Please design the member that joins the two hips of a walking exoskeleton behind the wearer. 100 a year.

Datum: midway between the hips on their common axis; x sideways, y rearward, z up.

- Hip brackets: inner faces at x = ±176. Each has M6 threads at y −3 and 23, z 129 and 161, and 6 mm dowels at y 10, z 124 and 166.
- Trunk uprights stand on the same brackets from z 176 up.
- Back plate: front face at y = 125, with four M6 bolts at x ±40, z 80 and 110, put in from the wearer's side.
- Waist belt: two M4 screws a side from outside, y −45, z 142 and 170.

The wearer slides in from the front, needs 330 mm between the sides, and cannot feel pressure there. In walking the hips twist against each other with 125 N m about x. Expect sweat and rain.

The twist governs. Across the back it is pure torsion, and a flat strip resists that by the square of its thickness. In 6061-T6, 70 mm high and 10 mm thick, 125 N m gives 58 MPa in the full section; at 6 mm it would be 156 MPa, past the 139 MPa shear yield.

Yield settles only a single peak, though, and each stride reverses the twist. The holes for the back plate's bolts about triple the stress, to 175 MPa, where 6061-T6 endures some 97 reversed, so a back 70 mm high could crack there in time. It is therefore 130 mm high, from z 45 to 175, which brings the full section down to 30 MPa and the holes to 91 MPa.

Two neighbours must make room for that height. The back pad's designer is asked to let the pad widen past x ±90 only from z 180, not 150, so that the rear bends don't pinch it, and to bring its foot from z 40 down to 25, well past the band's lower edge. The shoulder straps' designer is asked to end their padding 25 mm higher: at the shortest setting it hangs to z 154, where it would catch on the band.

One strip, laser-cut and bent, needs no joints and leaves the front open. Each rear corner is two 45° bends of 50 mm centre-line radius, gentle enough for 10 mm plate. The upper edge runs level at z 175. The lower one drops from z 115 to 45 between the two bends, so each bend has one height throughout. Where the strip leaves the front bend it is still 60 mm high, but there 88 N m twist it and 88 N m bend it on edge: 49 and 15 MPa, clear of any hole.

M6 heads are countersunk flush on the inside, because the wearer would not notice a sore. The wearer slides in past the strip's edges with 1 mm to spare a side, and square ones could cut unfelt: the inner ones are routed to a 2 mm radius, on the flat blank before bending. The dowel holes are reamed after bending, since bending scatters more than a dowel allows, and they line up the hip axes.

CAD program (build123d, mm):

```python
"""Pelvic band."""

from math import atan2, copysign, degrees, radians, tan
from build123d import *

SUB = Mode.SUBTRACT
LEFT, RIGHT = SIDES = (1, -1)


def pairs(*points):
    return [(s * x, y) for x, y in points for s in SIDES]


BAND_X, BAND_T, BAND_W, BAND_UP, BOLT_DROP, BAND_EAR, BACK_Y = 166, 10, 60, 145, 50, -62, 125
BAND_BACK_W, BAND_R = 130, 50  # the height keeps the reversed stress at the back plate's bolts to 91 MPa
BAND_SLOPE_R, BAND_SLOPE_LEAD = 18, 13  # the corners of its sloping edge, and how far they stand off the bends
BAND_EDGE_R = 2  # along the inner edges, as the wearer cannot feel them
UPRIGHT_Y = 10
BAND_SCREWS = [(UPRIGHT_Y + y, BAND_UP + up) for y, up in pairs((13, -16), (13, 16))]
BAND_DOWELS = [(UPRIGHT_Y, BAND_UP + s * 21) for s in SIDES]  # they take the hip's torque, at 105 MPa in shear
LOWER_BELT_UP = 156
BELT_PITCH = 28
EAR_SCREW_Y = -45
PACK_BOLTS = [(x, BAND_UP - BOLT_DROP + y) for x, y in pairs((40, -15), (40, 15))]


def slab(sketch, z0, z1, mode=Mode.ADD, plane=Plane.XY):
    """Extrudes a sketch between two heights over a plane."""
    extrude(plane.offset(z0) * sketch, amount=z1 - z0, dir=plane.z_dir, mode=mode)


def turned(profile, at=((0, 0),), mode=Mode.ADD, plane=Plane.XY):
    """Revolves a profile of (diameter, z) about the plane's normal, at each place."""
    points = [(0, 0, profile[0][1]), *((d / 2, 0, z) for d, z in profile if d), (0, 0, profile[-1][1])]
    solid = Solid.revolve(Face(Wire.make_polygon(points)), 360, Axis.Z)
    add([solid.moved(plane.location * Pos(*p)) for p in at], mode=mode)


def bore(profile, at=((0, 0),), plane=Plane.XY):
    turned(profile, at, SUB, plane)


def holes(at, d, z0, z1, plane=Plane.XY):
    bore([(d, z0), (d, z1)], at, plane)


def outline(*corners):
    """A polygon of (x, y) or (x, y, corner radius)."""
    if sum(a[0] * b[1] - b[0] * a[1] for a, b in zip(corners, corners[1:] + corners[:1])) < 0:
        corners = corners[::-1]
    with BuildSketch() as s:
        Polygon(*[c[:2] for c in corners], align=None)
        for x, y, r in (c for c in corners if len(c) > 2 and c[2]):
            fillet(s.vertices().sort_by_distance((x, y, 0))[0], r)
    return s.sketch


def box(x0, x1, y0, y1, r=0):
    return outline((x0, y0, r), (x1, y0, r), (x1, y1, r), (x0, y1, r))


class Strip:
    """Sheet, webbing or padding that stands on edge along a centre line of (x, y) ends and (x, y, radius) corners.
    first, last: bends that carry the two ends on, each (radius, degrees to the left, flat after it).
    flats: (start, direction, from, to); bends: (centre, radius, angle, from, to), from and to measured along the blank."""

    def __init__(self, t, *path, k=0.5, first=(), last=()):
        self.t, self.k, self.first, self.bends = t, k, len(first), []
        points = [Vector(*p[:2]) for p in path]
        legs = [b - a for a, b in zip(points, points[1:])]
        turns = [(p[2], degrees(atan2(a.cross(b).Z, a.dot(b)))) for p, a, b in zip(path[1:], legs, legs[1:])]
        backs = [0, *(r * tan(radians(abs(angle) / 2)) for r, angle in turns), 0]
        runs = [leg.length - a - b for leg, a, b in zip(legs, backs, backs[1:])]
        at, way = points[0], -legs[0].normalized()
        for r, angle, run in first:
            _, at, way = self.swing(at, way, r, angle)
            at, turns, runs = at + way * run, [(r, -angle), *turns], [run, *runs]
        way, self.length = -way, runs[0]
        self.flats = [(at, way, 0, self.length)]
        for r, angle, run in [(*turn, run) for turn, run in zip(turns, runs[1:])] + list(last):
            centre, at, way = self.swing(at + way * (self.length - self.flats[-1][2]), way, r, angle)
            end = self.length + radians(abs(angle)) * (r + (k - 0.5) * t)
            self.bends.append((centre, r, angle, self.length, end))
            self.length = end + run
            self.flats.append((at, way, end, self.length))

    @staticmethod
    def swing(at, way, r, angle):
        """The centre of a bend, and the place and direction after it."""
        centre = at + Vector(-way.Y, way.X) * copysign(r, angle)
        return centre, centre + (at - centre).rotate(Axis.Z, angle), way.rotate(Axis.Z, angle)

    def along(self, index, x, y):
        """Where a point of that leg of the centre line lies on the blank."""
        start, way, begins, _ = self.flats[self.first + index]
        return begins + (Vector(x, y) - start).dot(way)

    def band(self, w, r=0):
        return box(0, self.length, -w / 2, w / 2, r)

    def formed(self, blank, r):
        """The blank's edges are rounded to r on the strip's left, and each bend carries on the section of the flat before it."""
        planes = [Plane(start - way * a, way, (way.Y, -way.X, 0)) for start, way, a, _ in self.flats]
        cuts = [-9, *[u for *_, a, b in self.bends for u in (a, b)], self.length + 9]
        with BuildPart() as sheet:
            slab(blank, -self.t / 2, self.t / 2)
            fillet(sheet.edges().group_by(Axis.Z)[0], r)
        flats = [sheet.part & Solid.make_box(b - a, 1000, 2 * self.t, Plane((a, -500, -self.t))) for a, b in zip(cuts[::2], cuts[1::2])]
        with BuildPart() as p:
            for plane, flat in zip(planes, flats):
                add(plane * flat)
            for plane, flat, (centre, _, angle, *_) in zip(planes, flats, self.bends):
                revolve(plane * flat.faces().sort_by(Axis.X)[-1], Axis(centre, (0, 0, angle)), abs(angle))
        return p.part


def countersunk(d, clearance, z, way, length):
    """A hole for an ISO 10642 screw whose head is flush at z and whose shank points that way."""
    return [(2.24 * d, z), (clearance, z + way * (2.24 * d - clearance) / 2), (clearance, z + way * length)]


KEEPER_HOLES = pairs((BELT_PITCH / 2, 0))


def pelvic_band():
    """In walking one hip twists it against the other. Its upper edge runs level, and its lower one drops between the bends to a higher back"""
    x, y, cut = BAND_X + BAND_T / 2, BACK_Y - BAND_T / 2, 68
    half = [(x, BAND_EAR), (x, y - cut, BAND_R), (x - cut, y, BAND_R)]
    strip = Strip(BAND_T, *half, *[(-c[0], *c[1:]) for c in half[::-1]])
    start, end = strip.bends[0][-1] + BAND_SLOPE_LEAD, strip.bends[1][-2] - BAND_SLOPE_LEAD
    top, side = BAND_UP + BAND_W / 2, BAND_UP - BAND_W / 2
    edge = [(0, top, 14), (0, side, 14), (start, side, BAND_SLOPE_R), (end, top - BAND_BACK_W, BAND_SLOPE_R)]
    return strip, outline(*edge, *[(strip.length - u, v, r) for u, v, r in edge[::-1]])


EAR_SCREWS = [(EAR_SCREW_Y, LOWER_BELT_UP + x) for x, _ in KEEPER_HOLES]


def way(place, *local):
    return [round(v, 5) for v in ((place * Pos(*local)).position - place.position).normalized()]


strip, blank = pelvic_band()
with BuildPart() as p:
    add(strip.formed(blank, BAND_EDGE_R))
    bore(countersunk(6, 6.6, BACK_Y - BAND_T, 1, BAND_T), [(up, x) for x, up in PACK_BOLTS], Plane.ZX)
    for s in SIDES:
        bore(countersunk(6, 6.6, s * BAND_X, s, BAND_T), BAND_SCREWS, Plane.YZ)
        holes(BAND_DOWELS, 6, s * BAND_X, s * (BAND_X + BAND_T), Plane.YZ)
        holes(EAR_SCREWS, 4, s * BAND_X, s * (BAND_X + BAND_T), Plane.YZ)

result = p.part
```
